The right lower leg of a 57 kg walking robot links knee, ankle and ankle drive; thirty are needed a year. All places count from the knee axis in the leg's middle plane.

The thigh's end, 38 mm wide, swings between the shin's sides through 120°. The shin holds the 30 mm knee shaft and, 40 mm from its axis, upward and leaning 30° forward, a 16 mm pin for a rod that carries 6 kN. At full bend, two 32 mm rubber rings, 19 to 29 mm either side of the middle, must land 46 mm behind and 42 mm below the axis. The ankle drive seats 20 mm outward, 100 mm below and 6 mm behind, with a 62 mm pilot and six M3 screws on a 73 mm circle; its 80 mm drum reaches 51.5 mm inward. The 15 mm ankle shaft lies 330 mm below, between foot lugs 26 mm apart. The ankle's rod runs 44 mm outward and pulls up to 2.4 kN.

The thigh end decides the top: two cheeks, 8 mm thick and 40 mm apart, with 1 mm of play each side. The rod's 6 kN presses on the pin bores with 6,000 / (2 × 16 × 8) = 23 MPa. Below the knee a 5 mm front web joins the cheeks; higher up the front is open for the rod.

The ankle drive lies right across. The outer cheek is thinned to 6 mm as its seat, and the inner one is cut to an 82 mm opening for the drum. This is the most weakened section, so it comes first in a load test.

Both back edges have hollows of 24 mm radius that meet the rubber rings at full bend.

Toward the ankle the shin narrows to 24 mm, 1 mm clear of each lug. It is a channel there, with 4.5 mm walls. The offset rod bends it sideways with 2,400 × 0.044 = 106 N m, about 35 MPa.

A body with this many pockets and seats is milled from one 7075 block. Small pairs of holes take cable ties.

The part in FreeCAD (millimetres):

```python
"""Right shin."""

import math
import FreeCAD as App
import Part
from FreeCAD import Vector

SHIN = 330
LEAD = 0.5
CLEARANCE = {2.5: 2.9, 3: 3.4, 4: 4.5, 5: 5.5, 6: 6.6, 8: 9}
COUNTERSINK = 2.24  # x the thread, ISO 10642

ARM_D, ARM_MOUNT_CIRCLE = 80, 73
ARM_PILOT = 62
ARM_RING = 6
ARM_RING_R = 43
KNEE_BOSS_R = 27
KNEE_CRANK, LEVER_ANGLE = 40, 30  # the lever leans forward from the shin's line
SHIN_HALF, SHIN_SLOT, SHIN_SLIM, SHIN_FRONT, SHIN_WEB, SHIN_CHAMFER = 28, 20, 12, -50, -45, 6
SHIN_ROWS = [(60, SHIN_HALF, SHIN_FRONT), (-130, SHIN_HALF, SHIN_FRONT), (-225, SHIN_SLIM, -33), (-SHIN - 30, SHIN_SLIM, -29)]  # z, half width, front
SHIN_CHANNEL, SHIN_STEP = -26, (-37, -166)  # floors of the channel down its back
SHIN_HOLES = [(-1, 4, [(2, -246), (-9, -246)]), (-1, 3, [(-14, -150), (-22, -150)]), (1, 3, [(-33, -53), (-41, -53)])]  # pairs for cable ties: side, diameter, places
ANKLE_MOTOR = (6, -100)
SHIN_HOLLOW = (54, -40, 24)  # in the back edge of both cheeks: y, z, radius
ANKLE_BOSS_R = 23
KNEE_PIVOT_D, ROD_PIVOT_D, ANKLE_PIVOT_D = 30, 16, 15
X, Y = Vector(1, 0, 0), Vector(0, 1, 0)


def polar(r, angle):
    return r * math.cos(math.radians(angle)), r * math.sin(math.radians(angle))


def bolt_circle(d, count, start=0):
    return [polar(d / 2, start + k * 360 / count) for k in range(count)]


def at_x(x):
    return lambda p: Vector(x, p.x, p.y)


def at_y(y):
    """Profiles in x and z."""
    return lambda p: Vector(p.x, y, p.y)


def at_z(z):
    return lambda p: Vector(p.x, p.y, z)


def profile(plane, bends):
    """A face with straight lines between its bends: one point for a corner, two for a chamfer, three for an arc."""
    edges = []
    for bend, onward in zip(bends, bends[1:] + bends[:1]):
        points = [plane(p) for p in bend]
        if len(points) == 3:
            edges.append(Part.Arc(*points).toShape())
        elif len(points) == 2:
            edges.append(Part.LineSegment(*points).toShape())
        edges.append(Part.LineSegment(points[-1], plane(onward[0])).toShape())
    return Part.Face(Part.Wire(edges))


def polygon(plane, corners):
    """Corners (u, v), or (u, v, size): a positive size rounds the corner, a negative one chamfers it."""
    points = [Vector(c[0], c[1], 0) for c in corners]
    bends = []
    for k, corner in enumerate(points):
        size = corners[k][2] if len(corners[k]) > 2 else 0
        back = (points[k - 1] - corner).normalize()
        on = (points[(k + 1) % len(points)] - corner).normalize()
        if size > 0:
            half = back.getAngle(on) / 2
            reach = size / math.tan(half)
            middle = corner + (back + on).normalize() * (size / math.sin(half) - size)
            bends.append([corner + back * reach, middle, corner + on * reach])
        elif size < 0:
            bends.append([corner + back * -size, corner + on * -size])
        else:
            bends.append([corner])
    return profile(plane, bends)


def belt(plane, wheels):
    """The outline of a belt that runs anticlockwise round wheels (u, v, r); it passes inside one with a negative r, and 0 is a corner."""
    outs = []
    for (u0, v0, r0), (u1, v1, r1) in zip(wheels, wheels[1:] + wheels[:1]):
        outs.append(math.atan2(v1 - v0, u1 - u0) - math.acos((r0 - r1) / math.hypot(u1 - u0, v1 - v0)))
    bends = []
    for k, (u, v, r) in enumerate(wheels):
        centre = Vector(u, v, 0)
        if r == 0:
            bends.append([centre])
            continue
        start = outs[k - 1]
        turn = (outs[k] - start) % (2 * math.pi)
        if r < 0:
            turn -= 2 * math.pi
        bends.append([centre + Vector(math.cos(a), math.sin(a), 0) * r for a in (start, start + turn / 2, start + turn)])
    return profile(plane, bends)


def rectangle(plane, u0, u1, v0, v1, r):
    return polygon(plane, [(u0, v0, r), (u1, v0, r), (u1, v1, r), (u0, v1, r)])


def drill(start, way, d, depth, mouth=0):
    """A hole from start along way, with a 90 degree mouth of that diameter."""
    hole = Part.makeCylinder(d / 2, depth, start, way)
    if mouth:
        hole = hole.fuse(Part.makeCone(mouth / 2, d / 2, (mouth - d) / 2, start, way))
    return hole


LEVER = polar(KNEE_CRANK, 90 + LEVER_ANGLE)

y, z = ANKLE_MOTOR
outline = [(*LEVER, 13), (SHIN_FRONT - 8, -16, 0), (SHIN_FRONT - 8, -270, 0), (-34, -316, -12), (0, -SHIN, ANKLE_BOSS_R), (40, -290, -28), (36, -176, -32), (y, z, ARM_RING_R + 1), (*SHIN_HOLLOW[:2], -SHIN_HOLLOW[2]), (0, 0, KNEE_BOSS_R)]
rows = [polygon(at_z(level), [(-half, 70), (-half, front, -SHIN_CHAMFER), (half, front, -SHIN_CHAMFER), (half, 70)]).OuterWire for level, half, front in SHIN_ROWS]
part = Part.makeLoft(rows, True, True)
part = part.common(belt(at_x(-400), outline).extrude(X * 800))

part = part.cut(rectangle(at_y(0), -SHIN_SLOT, SHIN_SLOT, -22, 80, 6).extrude(Y * -80))
part = part.cut(rectangle(at_y(SHIN_WEB), -SHIN_SLOT, SHIN_SLOT, z - 28, 80, 10.5).extrude(Y * 100))
channel = [(SHIN_SLOT, z), (SHIN_SLOT, z - 40, 30), (SHIN_SLIM - 4.5, -222, 30), (SHIN_SLIM - 4.5, -296, 7)]
for floor, wall in ((SHIN_CHANNEL, channel), (SHIN_STEP[0], [*channel[:2], (SHIN_SLOT - 4, SHIN_STEP[1], 10.5)])):
    part = part.cut(polygon(at_y(floor), wall + [(-c[0], *c[1:]) for c in reversed(wall)]).extrude(Y * 100))
part = part.cut(belt(at_x(SHIN_SLOT), [(y, z, ARM_D / 2 + 1), (y + 60, z, ARM_D / 2 + 1)]).extrude(X * -60))
part = part.cut(belt(at_x(SHIN_HALF), [(y, z, ARM_RING_R + 2), (y + 60, z - 10, 62)]).extrude(X * (SHIN_SLOT + ARM_RING - SHIN_HALF)))

# The pilot bore and screw holes by which the shin carries the ankle's module
part = part.cut(drill(Vector(SHIN_SLOT, y, z), X, ARM_PILOT, ARM_RING, ARM_PILOT + 2 * LEAD))
for u, v in bolt_circle(ARM_MOUNT_CIRCLE, 6, 30):
    part = part.cut(drill(Vector(SHIN_SLOT + ARM_RING, y + u, z + v), X * -1, CLEARANCE[3], ARM_RING, COUNTERSINK * 3))

for (u, v), d, half in (((0, 0), KNEE_PIVOT_D, SHIN_HALF), (LEVER, ROD_PIVOT_D, SHIN_HALF), ((0, -SHIN), ANKLE_PIVOT_D, SHIN_SLIM)):
    bore = drill(Vector(-half, u, v), X, d, 2 * half, d + 2 * LEAD)
    bore = bore.fuse(Part.makeCone(d / 2, d / 2 + LEAD, LEAD, Vector(half - LEAD, u, v), X))
    part = part.cut(bore)
for way, d, spots in SHIN_HOLES:
    for u, v in spots:
        part = part.cut(drill(Vector(way * SHIN_HALF, u, v), X * -way, d, SHIN_HALF))

# Makes the right-hand piece of a left-hand one
result = part.removeSplitter().mirror(Vector(0, 0, 0), X)
Part.show(result)
```
